A tachometer's pointer, hairspring and drag cup all sit on this one spindle, which must turn almost without friction. Levels in mm from its rear end, which stands on a hard 2.5 ball.

- Rear bush: 1.0 bore, level 0.1 to 2.1; it turns round the spindle at up to 3,500 rpm.
- Cup hub: 1.5 bore, 3.1 to 6.6, put on from the rear.
- Front bearing: 1.2 bore, 21.8 to 23.0; it also limits forward travel to 0.2.
- Hairspring collet: 1.0 bore, slit, 23.3 to 24.3, put on from the front.
- Pointer bush: 1:50 taper, 0.88 at level 27.0 and 0.80 at 31.0; pushed on by hand, and it must not slip.
- Torque 0.2 N mm; oil film at both bearings, -20 to +65 °C.
- Yearly need: 3,000.

The rear end rubs on a hard ball at up to 3,500 rpm, so wear decides the material: O1 tool steel, cut from wire, hardened to 58 HRC and then ground.

All diameters fall in small steps from a 1.52 mm middle, so the hub goes on from the rear, and collet and pointer from the front. The rear pivot is 0.96 mm and the front one 1.16 mm, each with 0.04 mm of play. The front shoulder stands at level 21.6, which leaves the 0.2 mm of travel. The hub presses onto the 1.52 mm part with 0.02 mm of interference, and the collet springs onto 1.02 mm.

The tip tapers at 1:50, like the pointer's bush, and is 0.01 mm larger at the same level. The bush therefore locks after 0.5 mm less travel and holds by friction alone. The tip ends at 30.8, just inside the bush.

CAD program (FreeCAD, mm):

```python
"""Spindle, along Z: its rear end is at Z = 22.2, and its tip points to +Z."""

import FreeCAD as App
import Part
from FreeCAD import Vector

fine_press = 0.02
run = 0.04
end_play = 0.1
dial_z = 47.5
tip_d = 0.8
pointer_z = 54.4
blade_t = 1.2
tip_l, tip_taper, tip_grip = 5.5, 1 / 50, 0.01  # bush and spindle lock on one DIN 9 taper, with the pointer within 0.5 of pointer_z
tip_radii = [(tip_d + tip_grip + (pointer_z - blade_t - z) * tip_taper) / 2 for z in (dial_z, dial_z + tip_l)]
magnet_t = 4
magnet_z = 20
shunt_t = 0.3
bush_l = 2
nose_z = magnet_z + magnet_t + shunt_t
spindle_z = nose_z - bush_l - end_play
spindle_d, front_pivot_d, pivot_d, spindle_play = 1.5, 1.2, 1, 0.2  # the end play includes the input shaft's; more would shift the reading
cup_z = 16.5
cup_h = 9.8
cup_t = 0.5
hub_head_t = 0.5
bridge_z = 41.5
bridge_t = 2
bearing_t = 0.5
bearing_land = 1.2
collet_z = 45.5
lever_t = 0.5
wave_gap = 0.7
lever_z = bridge_z + bridge_t
land_z = lever_t + wave_gap + bearing_t - bearing_land
spindle_steps = [spindle_z, (pivot_d - run, cup_z + cup_h - cup_t - hub_head_t), (spindle_d + fine_press, lever_z + land_z - spindle_play),
                 (front_pivot_d - run, collet_z), (pivot_d + fine_press, dial_z)]
tip_edge = (pivot_d + fine_press) / 2 - tip_radii[0]


def contour(steps, first, last):
    """The (radius, level) corners of a turned piece, with a chamfer at each end."""
    z, points = steps[0], []
    for d, to in steps[1:]:
        points += [(d / 2, z), (d / 2, to)]
        z = to
    (r0, z0), (r1, z1) = points[0], points[-1]
    return [(r0 - first, z0), (r0, z0 + first), *points[1:-1], (r1, z1 - last), (r1 - last, z1)]


profile = [
    (0, spindle_z),
    *contour(spindle_steps, first=0.1, last=tip_edge),
    (tip_radii[1], dial_z + tip_l),
    (0, dial_z + tip_l),
    (0, spindle_z),
]
outline = Part.makePolygon([Vector(r, 0, z) for r, z in profile])
spindle = Part.Face(outline).revolve(Vector(0, 0, 0), Vector(0, 0, 1), 360)

result = spindle
Part.show(result)
```
